Please design the spindle for a toy's twin flywheel. The rotor weighs about 84 g and reaches 4,300 rpm. The datum is the shaft's midpoint, with z along it; both ends are alike.

- Bought bronze bushes, 2 mm bore, at z = ±17.5 to ±20.5.
- A plastic drive pinion grips z = −3 to 3 and brings in up to 56 N mm.
- A plastic flywheel hub on each side grips z = 8.4 to 15.6. Each flywheel is about 41 g, centred near z = 11.4.
- A plastic end pinion on each side sits from z = 20.65 to 27.5 and takes out up to 20 N mm. It must not turn on the shaft.

All these plastic pieces are pushed on from the ends, and their bores will be made to suit your diameters. The shaft runs oiled, indoors, and must survive a child's drops. We build 50,000 toys a year, with one shaft in each.

Everything slides on from the ends, so the shaft is thickest in the middle: 2.5 mm wire with journals of 1.97 mm, which leaves 0.03 mm in the bushes. The journals start at z = ±16.1, just outside the hubs, so hubs and pinion pass them freely before their bores grip.

A fine straight knurl on the middle carries the torque into the plastic bores. Each end has a flat 0.75 mm from the axis, from z = 21.5 outward, which drives the end pinion and stays clear of the bush.

With 41 g only 7.6 mm inside each bush, the shaft's stiffness is about 500 N/mm there. The first bending speed is then near 30,000 rpm, far above 4,300.

Bolt steel wire is cut off, pointed and knurled at cold-forming speed, with no head to form. It is hardened, and then the journals and flats are ground, because the journals run in bronze.

The model, in CadQuery:

```python
"""Rotor shaft. A length of wire: the middle is knurled, and each end is ground to a journal with a flat for its pinion."""

import cadquery as cq

FILLET = 0.5
LEAD_IN = 0.4
BUSH_BORE = 2
SHAFT_D, JOURNAL_D, SHAFT_END, POINT_R = 2.5, BUSH_BORE - 0.03, 27.5, 0.6
FLAT_Y, FLAT_FROM = 0.75, 21.5  # the flat on each end of the shaft
FLY_HUB_TOP = 15.6


def shaft_half():
    """The rotor shaft's outline, from one end to the step where its knurled middle begins."""
    return (0, SHAFT_END), (POINT_R, SHAFT_END), (JOURNAL_D / 2, SHAFT_END - LEAD_IN), (JOURNAL_D / 2, FLY_HUB_TOP + FILLET), (SHAFT_D / 2, FLY_HUB_TOP)


half = shaft_half()  # the fine straight knurl stands 0.04 above and below the wire; it is drawn plain
shaft = (
    cq.Workplane("XZ")
    .polyline([*half, *((r, -z) for r, z in half[::-1])])
    .close()
    .revolve(360, (0, 0, 0), (0, 1, 0))
)

flat = (
    cq.Workplane("XY", origin=(0, FLAT_Y, FLAT_FROM))
    .box(SHAFT_D, SHAFT_D, SHAFT_END - FLAT_FROM, centered=(True, False, False))
)

result = shaft.cut(flat).cut(flat.mirror("XY"))
```
